We need the rear wall of a robot-borne plasma head, where the supply line enters. Positions are from the spindle axis, seen from behind; the wall's inner face lies on the base's end.

- Base: M5 threads 20 mm to each side, 42 mm down. Its underside is 48 mm down.
- Line gland: M25 × 1.5, stub 8 mm long, on the axis. The line is a steel hose; a 10 kV cable and the head's earth lead lie in it.
- Sheet cover, slid on from above: 78.96 mm wide inside, roof 98.5 mm up, with a weld bead under the roof's middle. It reaches 9.8 mm behind the base. M4 screws enter from both sides, 42 mm down and 3.5 mm behind the base.
- Cable clamp, inside: M4 at 15.5 mm left and 26.5 mm right, 21 mm down.
- Terminal strip, inside: M3 at 13 and 23 mm right, 55 mm up.
- Cable saddles, inside: M3 at 18 mm left, 10 and 68 mm up, and at 30 mm left, 39 mm up.

The line weighs at most 1.7 kg and sees 19.8 m/s². 300 a year, please.

The line can pull on the gland with 1.7 × 19.8 = 34 N, 42 mm above the screws. Beside the sunk screw heads 59 mm of the foot's width remains, 10 mm thick, which gives 34 × 42 / (59 × 10² / 6) = 1.5 MPa. The thickness serves the threads instead: the gland's 8 mm stub finds full thread, and the M3 holes end blind inside. I mill the plate from 6061-T6 and anodise it.

The wall has its own earth point. The 10 kV cable passes through this wall, and anodising insulates, so the screws to the base are no sure earth. Its inner face therefore has an M4 thread 6 mm deep, 30 mm right and 15 mm up, for a short lead to the head's earth. With its core hole and the drill's point it goes 9.1 mm deep, so it ends blind too. A 10 mm circle round that thread is masked and stays bare, and so does the gland's thread, which earths the hose. I ask the wiring's designer for the lead: 2.5 mm² green-yellow, 150 mm long, with an M4 ring lug at each end, and an M4 × 6 screw for this wall.

The cover should slide on without jamming. Only the lowest 12 mm of the plate has the cover's full inner width. Above that, each side steps in by 0.6 mm over a ramp 6 mm long, which leads the cover's edges onto the foot. The top also stays 0.6 mm below the roof, and a shallow hollow 1.2 mm deep clears the weld bead.

Two M5 heads are sunk in the outer face. The cover's M4 threads enter the foot's edges, where the sheet bears.

The model, in build123d:

```python
"""Rear plate."""

from build123d import *

UP = (0, 0, 1)
DOWN = (0, 0, -1)
STANDING = (Align.CENTER, Align.CENTER, Align.MIN)
SIDES = (-1, 1)
CLEAR = {3: 3.4, 4: 4.5, 5: 5.5}  # clearance holes
PITCH = {3: 0.5, 4: 0.7, 5: 0.8, 6: 1.0, 10: 1.5}
POINT = 0.3  # the height of a drill's point, as a part of its diameter
COUNTERBORE = {4: (8, 4.4), 5: (10, 5.4)}  # diameter, depth
SHEET = 1.52  # all sheet metal, and its inner bend radius
GLAND_THREAD = (25, 1.5)
GUN_W, GUN_H, GUN_L, AXIS_H = 82, 148, 163, 48
FRONT_T = 16
SUPPORT_T = 10
BASE_T = 12
REAR_T = 10
REAR_CORNER = 2
COVER_TAP = 8
FRAME_Z = FRONT_T + SUPPORT_T
REAR_Z = GUN_L - REAR_T
BASE_Y = BASE_T - AXIS_H
INNER_W = GUN_W - 2 * SHEET  # the seats of the cover's screws, to which its free lower edges spring
COVER_PLAY = 0.6
COVER_LEAD_IN = 6
SEAM_RELIEF = (10, 1.2)
FRAME_SCREWS, FRAME_DOWELS = ([(s * x, BASE_T / 2 - AXIS_H) for s in SIDES] for x in (20, 10))
COVER_MID = (FRAME_Z + GUN_L) / 2
COVER_SCREW_Y, COVER_SCREW_ZS = BASE_T / 2 - AXIS_H, [COVER_MID + s * 62 for s in SIDES]
SADDLES = [(-18, 10), (-18, 68), (-30, 39)]
STRIP_AT = (18, 55)
STRIP_PITCH = 10
STRIP_TAP = 6
CLAMP_HOLES = {"high voltage": (0, 0), "motor": (10.5, 0), "earth": (0, -11), "sensor": (6.5, -11)}  # the air tube passes over it, and is held by its collets
CLAMP_X = 5.5
CLAMP_BED_Y = CLAMP_HOLES["earth"][1]
CLAMP_MOUNTS = [(CLAMP_X + s * 21, CLAMP_BED_Y - 10) for s in SIDES]
REAR_EARTH_AT = (30, 15)  # a circle of 10 round it is masked from the anodising, and so is the gland's thread
REAR_EARTH_TAP = 6


def at(point, way=UP):
    """A place whose z axis points along way."""
    return Location(Plane(point, z_dir=way))


def outline(points, plane=Plane.XY):
    with BuildSketch(plane) as sketch:
        with BuildLine():
            Polyline(*points, close=True)
        make_face()
    return sketch.sketch


def half_section(*points):
    """The half section of a turned piece, from (diameter, z) corners."""
    return outline([(d / 2, z) for d, z in points], Plane.XZ)


def drill(points, way, d, depth):
    """Flat-bottomed or through holes from the points, along way."""
    with Locations(*[at(p, way) for p in points]):
        Cylinder(d / 2, depth, align=STANDING, mode=Mode.SUBTRACT)


def blind_hole(points, way, d, depth):
    """Holes that end in the drill's point."""
    with BuildPart() as hole:
        revolve(half_section((0, 0), (d, 0), (d, depth), (0, depth + POINT * d)), Axis.Z)
    with Locations(*[at(p, way) for p in points]):
        add(hole.part, mode=Mode.SUBTRACT)


def tap(points, way, d, depth):
    """Blind tapped holes: the thread, and three pitches of core hole under it."""
    blind_hole(points, way, d - PITCH[d], depth + 3 * PITCH[d])
    drill(points, way, d, depth)


def counterbore(points, way, d, through):
    drill(points, way, CLEAR[d], through)
    drill(points, way, *COUNTERBORE[d])


def rear_outline():
    """Clear of the cover's stiff bends and of its weld's root; ramps lead the cover's edges onto the foot."""
    x, top, (radius, depth) = INNER_W / 2, GUN_H - AXIS_H - SHEET - COVER_PLAY, SEAM_RELIEF
    side = [(x, -AXIS_H), (x, BASE_Y), (x - COVER_PLAY, BASE_Y + COVER_LEAD_IN), (x - COVER_PLAY, top)]
    with BuildSketch() as sketch:
        Polygon(*side, *[(-across, y) for across, y in side[::-1]], align=None)
        fillet(sketch.vertices().group_by(Axis.Y)[-1], REAR_CORNER)
        with Locations((0, top + radius - depth)):
            Circle(radius, mode=Mode.SUBTRACT)
    return sketch.sketch


def cover_taps(z):
    return [([(s * INNER_W / 2, COVER_SCREW_Y, z)], (-s, 0, 0), 4, COVER_TAP) for s in SIDES]


REAR_EDGE_TAPS = cover_taps(COVER_SCREW_ZS[1] - REAR_Z)
STRIP_SCREWS = [(STRIP_AT[0] + s * STRIP_PITCH / 2, STRIP_AT[1]) for s in SIDES]

with BuildPart() as plate:
    extrude(rear_outline(), REAR_T)
    Hole(GLAND_THREAD[0] / 2)
    counterbore([(x, y, REAR_T) for x, y in FRAME_SCREWS], DOWN, 5, REAR_T)
    for holes in REAR_EDGE_TAPS:
        tap(*holes)
    tap(STRIP_SCREWS + SADDLES, UP, 3, STRIP_TAP)
    tap([REAR_EARTH_AT], UP, 4, REAR_EARTH_TAP)
    drill(CLAMP_MOUNTS, UP, 4, REAR_T)

result = plate.part
```
